A walking toy has two gear cassettes, each closed by a plate on either side, 9.4 mm over the outer faces with 5.4 mm between. From the cross shaft's axis (x along the toy, z up), a pinion hub of 4.9 mm runs at 0,0 and crank gears with 16.6 mm rings run at x ±18. Outside each plate, a rocker with a notched 3.45 mm eye, 2.8 mm thick, swings at ±15, 15.7 and pulls with 20 N when a foot is held in mid-stride. Pegs of 3.2 mm enter at ±32, −9, with their seat 3.05 mm off the face. The body's 3.5 mm rods enter at ±7.6, 13.3 against stops 4.3 mm off the face. A brace's 3.1 mm pins, with 2.4 mm flats, snap in from below at ±7.8, −12.8. A child joins the plates by hand and must see how the gears are timed. Yearly need: 400,000.

At this volume one mould should make every plate. I give each post pair a pin on one side and a socket on the other, so two equal plates facing each other lock together. Each carries half of the 5.4 mm spacing.

It is injection moulded in transparent ABS, 2 mm thick, with panels sunk by 0.8 mm between a rim and ribs; full thickness stays round the pivots. Crank rings run in 16.85 mm windows. The pinion's hub gets a boss 1.6 mm high, for a longer bearing.

The rocker hangs on a moulded stud with two lugs, pushed in and turned. 20 N acting 1.65 mm above its foot gives about 33 / 2.7 = 12 MPa. Windows through the plate let the core form the lugs' undersides.

Posts outside bring the peg seats to 3.05 mm and the rod bosses to 4.3 mm. The brace notches have 2.5 mm mouths. Sunk dots beside the crank windows show the timing.

The model, in CadQuery:

```python
"""Cassette plate. The origin is on the cross shaft's axis; X runs along the toy, Y is up (the brief's z) and Z points out of the cassette. The outer face is z = 0. Two plates meet by their spacers, each pin in the other's socket."""

import math
import cadquery as cq

DEEP_DRAFT = 0.6
LAND = 2.8  # the straight part of a bore that grips
PLAY = 0.25  # in moulded pivots, across and along
CRUSH = 0.2
CRUSH_W = 0.3
CORE_PLAY = 0.15
LEAD = 0.3  # lead-in chamfers
CRANK_X = 18
UPPER_PIVOT, LOWER_PIVOT = (15, 15.7), (32, -9)
EYE_T = 2.8
LAYER = EYE_T + PLAY  # from one link to the next
STUD_D = 3.2
LUG_D, LUG_AT, LUG_T = 1.8, 1.65, 1.1
LUG_WINDOW_D, LUG_WINDOW_FLAT = 2.3, 1.25  # lets the mould's core reach the underside of a lug
PLATE_LUG_ANGLE = 123
PEG_HOLE_D = 3.2
PLATE_T, PLATE_GAP, PANEL_DEPTH = 2, 5.4, 0.8
CASSETTE_HALF = PLATE_GAP / 2 + PLATE_T
PLATE_SADDLE, PLATE_SHOULDER, PLATE_FLANK = (0, 18.3), (16.2, 22), (30.3, 8.2)
PLATE_CORNER, PLATE_HEEL = (37.2, -12), (28, -14.8)
PLATE_CORNER_R, PLATE_HEEL_R = 4.5, 12
RIM_W, PANEL_R, PLATE_EDGE_R = 2.2, 0.6, 0.6
SPOKE_W, SPOKE_ANGLE = 1.8, 38
UPPER_PAD = ((9, 8.3), (12, 4), (17.5, 9.5), (22, 17), (16, 24), (9, 20))  # full thickness round the pivots
LOWER_PAD = ((27.3, -16), (38, -16), (38, -9), (30, -4), (24, -4), (27.3, -6))
ROD_AT = (7.6, 13.3)  # the tray's rods
TRAY_ROD_D = 3.5
BOSS_D, SOCKET_H = 6.6, 4.3
PIN_D, PIN_L, PIN_VENT_D = 3.2, 2.9, 1.2  # the pins that join two plates
SOCKET_FLOOR = -1.5  # from the outer face
CENTRE_BOSS_D, CENTRE_BOSS_H = 7.6, 1.6
NOTCH_AT, NOTCH_MOUTH = (7.8, -12.8), 2.5
RING_D = 16.6
PINION_HUB_D = 4.9
DOT_D, DOT_DEPTH = 0.9, 0.3  # sunk timing dots
PLATE_DOT_R = 9.6
BRACE_D = 3.1


def heading(a, b):
    return math.degrees(math.atan2(b[1] - a[1], b[0] - a[0]))


def both_sides(point):
    return point, (-point[0], point[1])


def inward(part, x, y, z):
    """Turns a part over, to stand on the given point and reach into the cassette."""
    return part.rotate((0, 0, 0), (1, 0, 0), 180).translate((x, y, z))


def lug_windows(angle, depth):
    """From so far under the stud's foot up to its lugs."""
    half_chord = math.sqrt((LUG_WINDOW_D / 2) ** 2 - (LUG_AT - LUG_WINDOW_FLAT) ** 2)
    window = (
        cq.Workplane(origin=(0, 0, -depth))
        .moveTo(LUG_WINDOW_FLAT, -half_chord)
        .threePointArc((LUG_AT + LUG_WINDOW_D / 2, 0), (LUG_WINDOW_FLAT, half_chord))
        .close()
        .extrude(depth + LAYER + PLAY, taper=DEEP_DRAFT)
        .rotate((0, 0, 0), (0, 0, 1), angle)
    )
    return window.union(window.rotate((0, 0, 0), (0, 0, 1), 180))


def post(diameter, height, lead=0.0, draft=DEEP_DRAFT):
    """Stands on z = 0 and narrows toward its top, which may have a lead-in."""
    top = diameter / 2 - height * math.tan(math.radians(draft))
    points = [(0, 0), (diameter / 2, 0), *([(top, height - lead)] if lead else []), (top - lead, height), (0, height)]
    return cq.Workplane("XZ").polyline(points).close().revolve(360, (0, 0, 0), (0, 1, 0))


def ribbed_pin(bore, length, start, stop, play=CORE_PLAY):
    """Stands on z = 0. Its core has play in the bore; the ribs, given from and to, have a ramp toward the tip."""
    core, crest = (bore - play) / 2, (bore + CRUSH) / 2
    fin = cq.Workplane().rect(2 * bore, CRUSH_W).extrude(length)
    return (
        cq.Workplane("XZ")
        .polyline([(0, start), (crest, start), (crest, stop), (core - 0.1, stop + 2 * LEAD), (0, stop + 2 * LEAD)])
        .close()
        .revolve(360, (0, 0, 0), (0, 1, 0))
        .intersect(fin.union(fin.rotate((0, 0, 0), (0, 0, 1), 90)))
        .union(post(2 * core, length, LEAD, draft=0))
    )


def bayonet_stud(angle=0):
    """Stands on z = 0 and holds one eye."""
    lugs = (
        cq.Workplane(origin=(0, 0, LAYER + PLAY))
        .polarArray(LUG_AT, angle, 360, 2)
        .circle(LUG_D / 2)
        .extrude(LUG_T)
    )
    return post(STUD_D + 0.04, LAYER + PLAY + LUG_T + LEAD, LEAD - 0.05).union(lugs)


def bore_steps(depth, land):
    """Distance from the floor and growth of the radius: a straight land, then draft, then the lead-in."""
    flare = max(depth - LEAD - land, 0)
    grow = flare * math.tan(math.radians(DEEP_DRAFT))
    return [(0, 0), *([(land, 0)] if flare and land else []), (depth - LEAD, grow), (depth, grow + LEAD)]


def socket(diameter, depth, land=LAND):
    """A blind bore with its floor on z = 0 and its mouth above."""
    points = [(0, 0), *[(diameter / 2 + grow, z) for z, grow in bore_steps(depth, land)], (0, depth)]
    return cq.Workplane("XZ").polyline(points).close().revolve(360, (0, 0, 0), (0, 1, 0))


def mouths(diameter, bottom, top, land=LAND):
    """A through bore from bottom to top, straight over the land in its middle."""
    half = socket(diameter, (top - bottom) / 2, land / 2)
    return half.mirror("XY", union=True).translate((0, 0, (bottom + top) / 2))


def plate_outline():
    left_shoulder, left_flank, left_corner, left_heel = (
        both_sides(point)[1] for point in (PLATE_SHOULDER, PLATE_FLANK, PLATE_CORNER, PLATE_HEEL)
    )
    return (
        cq.Sketch()
        .arc(left_shoulder, PLATE_SADDLE, PLATE_SHOULDER)
        .arc(PLATE_SHOULDER, PLATE_FLANK, PLATE_CORNER)
        .segment(PLATE_CORNER, PLATE_HEEL)
        .segment(PLATE_HEEL, left_heel)
        .segment(left_heel, left_corner)
        .arc(left_corner, left_flank, left_shoulder)
        .assemble()
        .reset()
        .vertices("<Y")
        .fillet(PLATE_HEEL_R)
        .reset()
        .vertices(">X or <X or >Y")
        .fillet(PLATE_CORNER_R)
        .reset()
    )


def spoke(length, angle):
    """A rib that starts on the crank's axis."""
    return (
        cq.Workplane()
        .box(length, SPOKE_W, 2 * PLATE_T, centered=(False, True, True))
        .rotate((0, 0, 0), (0, 0, 1), angle)
        .translate((CRANK_X, 0, 0))
    )


def plate_panels(blank):
    """The sunk fields of the outer face: all but the rim, the rings round the openings and the ribs between them."""
    brace_w = BRACE_D + 2 * RIM_W
    ribs = (
        cq.Workplane(origin=(CRANK_X, 0, 0)).circle(RING_D / 2 + RIM_W).extrude(PLATE_T, both=True)
        .union(cq.Workplane().pushPoints([ROD_AT, LOWER_PIVOT]).circle(BOSS_D / 2 + 1.9).extrude(PLATE_T, both=True))
        .union(spoke(CRANK_X, SPOKE_ANGLE))
        .union(spoke(math.dist((CRANK_X, 0), NOTCH_AT), heading((CRANK_X, 0), NOTCH_AT)))
        .union(
            cq.Workplane(origin=(NOTCH_AT[0], NOTCH_AT[1] - 2, 0))
            .slot2D(4 + brace_w, brace_w, 90)
            .extrude(PLATE_T, both=True)
        )
        .union(cq.Workplane().polyline(UPPER_PAD).close().extrude(PLATE_T, both=True))
        .union(cq.Workplane().polyline(LOWER_PAD).close().extrude(PLATE_T, both=True))
        .mirror("YZ", union=True)
        .union(cq.Workplane().circle(CENTRE_BOSS_D / 2 + 0.9).extrude(PLATE_T, both=True))
        .union(cq.Workplane().rect(2 * CRANK_X, SPOKE_W).extrude(PLATE_T, both=True))
    )
    return (
        blank.faces(">Z").wires().toPending()
        .offset2D(-RIM_W)
        .extrude(-PANEL_DEPTH, combine=False)
        .cut(ribs)
        .faces(">Z").wires().toPending()
        .offset2D(-PANEL_R)
        .offset2D(PANEL_R)
        .extrude(-PANEL_DEPTH, combine=False)
    )


PLATE_POSTS = ((ROD_AT, SOCKET_H, TRAY_ROD_D + CORE_PLAY), (both_sides(LOWER_PIVOT)[1], LAYER, PEG_HOLE_D))
PLATE_STUDS = tuple(zip(both_sides(UPPER_PIVOT), (PLATE_LUG_ANGLE, 180 - PLATE_LUG_ANGLE)))

blank = cq.Workplane().placeSketch(plate_outline()).extrude(-PLATE_T)
plate = blank.faces(">Z").edges().fillet(PLATE_EDGE_R).cut(plate_panels(blank))

dots = cq.Workplane().pushPoints(both_sides((CRANK_X - PLATE_DOT_R, 0))).circle(DOT_D / 2).extrude(-DOT_DEPTH)
plate = plate.cut(dots)

for (x, y), height, bore in PLATE_POSTS:
    for side_x in (x, -x):
        plate = (
            plate.union(post(BOSS_D, height, LEAD).translate((side_x, y, 0)))
            .union(inward(post(BOSS_D, PLATE_GAP / 2), side_x, y, -PLATE_T))
            .cut(socket(bore, height - SOCKET_FLOOR).translate((side_x, y, SOCKET_FLOOR)))
        )
    plate = (
        plate.cut(inward(socket(PIN_D, CASSETTE_HALF + SOCKET_FLOOR, LAND + 0.2), -x, y, SOCKET_FLOOR))
        .union(inward(ribbed_pin(PIN_D, PIN_L, 0, PIN_L - 2 * LEAD), x, y, -CASSETTE_HALF))
        .cut(inward(post(PIN_VENT_D, CASSETTE_HALF + SOCKET_FLOOR + PIN_L), x, y, SOCKET_FLOOR))
    )

plate = plate.union(post(CENTRE_BOSS_D, CENTRE_BOSS_H, LEAD))
plate = plate.cut(mouths(PINION_HUB_D + PLAY - 0.05, -PLATE_T, CENTRE_BOSS_H))
for x in (CRANK_X, -CRANK_X):
    plate = plate.cut(mouths(RING_D + PLAY, -PLATE_T, 0).translate((x, 0, 0)))

cuts = (
    cq.Sketch()
    .push(both_sides(NOTCH_AT))
    .circle((BRACE_D + CORE_PLAY) / 2)
    .reset()
    .push(both_sides((NOTCH_AT[0], NOTCH_AT[1] - 3 / 2)))
    .rect(NOTCH_MOUTH, 3)
    .reset()
    .push(both_sides((NOTCH_AT[0], PLATE_HEEL[1])))
    .trapezoid(NOTCH_MOUTH + 1.2, 1.2, 63)
    .reset()
    .clean()
)
plate = plate.cut(cq.Workplane().placeSketch(cuts).extrude(-PLATE_T))

for (x, y), angle in PLATE_STUDS:
    plate = plate.union(bayonet_stud(angle).translate((x, y, 0)))
    plate = plate.cut(lug_windows(angle, PLATE_T).translate((x, y, 0)))

result = plate
```
